- Corner leg of the frame under a precision stage. Heights are from the floor, widths from the leg's vertical axis.
- Below: a foot plate, 150 mm square, top at 78 mm. Above: a cap, 120 mm square, underside at 696 mm.
- Steel rails end 60 mm from the axis. One inward side meets a rail 100 mm wide and 200 mm high, centred at 225 mm; the other meets two rails 120 mm square, centred at 190 and 420 mm.
- Host panels: M6 screws in the middle of both outward sides, at 267, 367 and 467 mm. Three pads, 90 x 120 x 15 mm, sit there, at 168, 168 and 624 mm; each takes 500 N, 100 mm out.
- Load: (2300 kg x 9.81 + 1000 N optics + 12 x 500 N) / 4 = 7.4 kN. Allow 11 kN for uneven sharing.
- Clean room; 48 a year.

The leg has to join rails on two sides and hold panels on the other two, so I use square tube, 120 x 120 mm. Its flat sides then stand 60 mm from the axis, where the rails end. It is sawn to 618 mm, the distance from foot plate to cap.

S235 welds readily to the rails and plates.

Strength doesn't set the wall. At the M6 holes 3,380 mm² remain, so 11 kN gives 11,000 / 3,380 = 3.3 MPa; the pads' loads add 1,500 x 175 / 117,000 = 2.2 MPa in bending. The wall is 8 mm for the panel screws: once the tube is capped nobody can reach a nut inside, and 8 mm gives an M6 thread eight turns.

Each outward side has three such holes on its middle line, 189, 289 and 389 mm above the tube's lower end. They are tapped after the frame is welded, so that welding can't pull them out of place.

The model, in CadQuery:

```python
"""Leg. z = 0 is its lower end, 78 mm above the floor."""

import cadquery as cq

FOOT_T = 15
WEDGE_H = 63
TUBE, TUBE_R = 120, 12
TUBE_WALL = 8
LEG_Z, FRAME_TOP, CAP_T = WEDGE_H + FOOT_T, 718, 22
LEG_HOLES = (267, 367, 467)


def box_tube(width, height, length):
    outer = cq.Workplane("XY").rect(width, height).extrude(length).edges("|Z").fillet(TUBE_R)
    inner = (
        cq.Workplane("XY")
        .rect(width - 2 * TUBE_WALL, height - 2 * TUBE_WALL)
        .extrude(length)
        .edges("|Z")
        .fillet(TUBE_R - TUBE_WALL)
    )
    return outer.cut(inner)


leg = box_tube(TUBE, TUBE, FRAME_TOP - CAP_T - LEG_Z)
spots = [(0, z - LEG_Z) for z in LEG_HOLES]  # M6
for plane in ("XZ", "YZ"):
    leg = leg.cut(cq.Workplane(plane).pushPoints(spots).circle(6 / 2).extrude(TUBE / 2))

result = leg
```
